This piece closes the magnetic circuit over the cable in a split current transformer, and it rides loose in a swinging jaw. Its two mates are steel pole ends of 3.7 by 9 mm section, centred 12.55 mm to the left of the middle and 12.25 to the right, where the leg already bends inward, cut on one plane that rises 16° to the right and passes 45.4 above the sensor's underside at the middle; they carry up to 1.2 T at 50 Hz. Springs press down with 9 N in all, 4 mm either side of the middle, and the jaw holds the piece from beneath at 5.4 either side. It must stay clear of a cable space of 10.5 radius centred 40.7 up, and below 57; the yearly need is 50,000.

Any loss of section would raise the flux density, so the piece keeps 3.7 × 9 mm from pole to pole. I make it from wound grain-oriented silicon steel, cut from the same ring as its mate. The strip layers then meet in line, and the pair is lapped and kept together.

The shape is a shallow U with unequal legs, because the cut slopes 16°. Its crown has its underside 51.9 mm up, 0.7 above the cable space, and its top at 55.6.

The inside corners have a radius of 5 mm. That is an easy bend for the strip, stays outside the cable space, and leaves a flat 11.4 mm long. The springs at 4 mm from the middle therefore press on flat steel, straight down. The sloping pole faces still turn their 9 N into 9 × sin 16° = 2.5 N down the slope, to the left. Friction holds that only if its coefficient is above tan 16° = 0.29; otherwise the piece slides until the jaw's wall stops it.

CAD program (CadQuery, mm):

```python
"""Upper core."""

import cadquery as cq

CORE_IN, CORE_BUILD, CORE_W, CUT_Z, CUT_ANGLE = 10.7, 3.7, 9, 45.4, 16
CROWN_Z, CROWN_R = 51.9, 5
COIL_Z = 14.6


def arch(grow=0):
    """The core's window, grown on all sides but its foot, as a solid block."""
    foot = COIL_Z + CORE_BUILD / 2
    return (
        cq.Workplane("XY", origin=(0, 0, foot))
        .box(2 * (CORE_IN + grow), CORE_W, CROWN_Z + grow - foot, centered=(True, True, False))
        .faces(">Z")
        .edges("|Y")
        .fillet(CROWN_R + grow)
    )


# everything above the tilted pole faces
above_poles = (
    cq.Workplane("XY", origin=(0, 0, CUT_Z))
    .transformed(rotate=(0, -CUT_ANGLE, 0))
    .rect(4 * CORE_IN, 2 * CORE_W)
    .extrude(2 * CORE_IN)
)

result = arch(CORE_BUILD).cut(arch()).intersect(above_poles)
```
